Two fingers hold a syringe's plunger in a pump head. One sliding part must turn both at once. Heights are above the release shaft; sideways is from the fingers' centre line.

- Two nylon cogs, module 0.5, 17 teeth, 4 mm wide, pivot at height 28.5, 19.5 mm to each side.
- A crank with a 3 mm tip radius pushes up from just under height 0, some 2 to 3 mm off the centre line, and lifts the part 10 mm to open.
- A fixed post, 8 x 8 mm, stands through the plane on the centre line, at height 30.4.
- Two fixed guides, 14.6 mm apart, stand one to each side of the centre line, from height 11.6 to 15.2.
- A return spring, 6 mm outside with 0.6 mm wire, works against the post's underside. It is 21.4 mm long with the fingers shut, and gives 4 to 10 N.
- Ribs leave 4.4 mm of depth, and 6 mm round the spring on the centre line.
- Both fingers must stay in step.
- Closed, dry head; 10,000 a year.

Two racks on one plate keep the fingers in step without any adjustment. A lift of 10 mm on a 4.25 mm pitch radius swings each finger about 135 degrees. That uses 6.4 teeth, so each rack has 10, with spare at both ends. The rack lines sit 15.2 mm from the centre, 0.05 mm clear of a tight mesh.

The plate is 4 mm thick, which leaves 0.4 mm between the ribs. A window 8.4 mm wide runs on the fixed post and guides the plate up and down. Lower down, a stem 14 mm wide runs between the two guides. They keep the crank, which pushes off the centre line, from tilting the plate and putting the fingers out of step. The window's top edge lands on the post when the fingers are shut. The spring lies in the same window on a small peg at height 5. It stands 1 mm proud of each face, which fills the 6 mm that the ribs leave there. A spring slightly over size would bind, so the ribs on the centre line must stand back 0.2 mm more on each side.

A foot 7 mm wide meets the crank. Glass-filled PBT hardly swells, so the rack pitch stays true. All outlines lie in one direction, so a simple two-part mould makes it.

The model, in CadQuery:

```python
"""Slider. Drawn about the fingers' centre line, as it lies with the fingers shut; y is the height above the release shaft."""

from math import asin, atan2, cos, degrees, hypot, pi, radians, tan
import cadquery as cq

V_Y, V_Z, V_SLOPE = -12, 82.5, 30  # the trough for the barrel
BARREL_D = 29.3
THUMB_D = 29.5
AXIS_Z = V_Z + BARREL_D / 2 / cos(radians(V_SLOPE))
TUBE_Y = 18
TUBE_Z = 69
PAD_AT = (V_Y - TUBE_Y, AXIS_Z - TUBE_Z)
PIVOT_SPAN = 19.5
PIVOT_V = 28.5
DISC_AT = (PIVOT_SPAN, PAD_AT[1] - PIVOT_V)
HOLDER_SHUT, HOLDER_NOW = -33, degrees(atan2(DISC_AT[1], DISC_AT[0]) + asin(THUMB_D / 2 / hypot(*DISC_AT)))
RACK_MODULE = 0.5
COG_TEETH = 17
LINK_T = 4
COG_R = RACK_MODULE * COG_TEETH / 2
SLIDER_UP = COG_R * radians(HOLDER_NOW - HOLDER_SHUT)
POST = 8
STEM_W = 14
SPRING_V = 5


def block(at, size, z0, z1, r=0.5):
    return (
        cq.Workplane("XY")
        .box(*size, z1 - z0, centered=(True, True, False))
        .edges("|Z")
        .fillet(r)
        .translate((*at, z0))
    )


pitch, line, top = pi * RACK_MODULE, PIVOT_SPAN - COG_R - 0.05, PAD_AT[1] + POST / 2
flank = lambda depth: pitch / 4 - 0.03 + depth * tan(radians(20))
root, tip = 1.25 * RACK_MODULE, -RACK_MODULE
teeth = [
    (line - depth, PIVOT_V - SLIDER_UP + (k + 0.5) * pitch + side * flank(depth))
    for k in range(-4, 6)
    for side, depth in ((-1, root), (-1, tip), (1, tip), (1, root))
]
half = [
    (3.5, 0),
    (3.5, 2),
    (STEM_W / 2, 2),
    (STEM_W / 2, teeth[0][1]),
    *teeth,
    (STEM_W / 2, teeth[-1][1]),
    (STEM_W / 2, top + 3),
]

slider = (
    cq.Workplane("XY")
    .polyline(half + [(-u, v) for u, v in half[::-1]])
    .close()
    .extrude(LINK_T)
    .cut(block((0, (SPRING_V + top) / 2), (POST + 0.4, top - SPRING_V), 0, LINK_T))
    .union(block((0, SPRING_V + 1), (2.6, 4), 1, LINK_T - 1))  # peg for the spring
)

result = slider
```
